Design the retainer that keeps a worm sleeve in the iron housing of a rotary table. The sleeve takes the worm's end thrust, and is swung through 60 degrees by hand to disengage the worm.

Datum: the sleeve's axis and the machined end face of the housing.
- Sleeve: 29.96 mm in diameter, passing out through the retainer. Its thrust rim, 34 mm across and 3.97 mm long, lies in a recess 34.5 mm across and 4 mm deep. It must stay in there and still turn.
- Thrust: 530 N outward at full torque.
- Housing face: solid iron that may be drilled. It ends 19.9 mm below the axis, 22.7 mm behind it and 25 mm above it.
- A collar that swings with the sleeve starts 6.5 mm out from the face. Nothing may touch it.
- The sleeve must come out for service.
- Cutting fluid, chips.
- 1,000 a year.

A flat ring closes the recess and leaves the thrust rim 0.03 mm of end play, set by the depth of the recess. The ring itself needs only a flat face, so it is turned from free-cutting steel and blackened.

The bore is 30.2 mm, 0.12 mm clear of the sleeve all round. Between that and the 34 mm rim there are 192 mm2 to take the thrust: 530 / 192 = 2.8 MPa.

Four M3 screws carry 133 N each and come out for service. They sit on a 20 mm radius, outside the recess. Straight below the axis the housing ends at 19.9 mm, so a screw hole there would break out. I turn the pattern to 45 degrees, where each screw is only 14.1 mm below or above the axis.

At 6 mm thick the ring stays 0.5 mm clear of the swinging collar. The counterbores are 3.2 mm deep, so the 3 mm screw heads lie just below the surface. The outside is 48 mm, which leaves 1 mm of steel round the counterbores.

CAD program (build123d, mm):

```python
"""Sleeve ring. Screwed to the worm boss at z = 0."""

from build123d import *

BREAK = 0.5
RING_D, RING_L, RING_BORE = 48, 6, 30.2
RING_SCREWS, RING_CBORE = (20, 4, 45), 3.2
UP = (Align.CENTER, Align.CENTER, Align.MIN)

with BuildPart() as ring:
    Cylinder(RING_D / 2, RING_L, align=UP)
    chamfer(ring.edges().sort_by(Axis.Z)[-1], BREAK)
    with Locations((0, 0, RING_L)):
        Hole(RING_BORE / 2)
        with PolarLocations(*RING_SCREWS):
            CounterBoreHole(3.4 / 2, 6 / 2, RING_CBORE)

result = ring.part
```
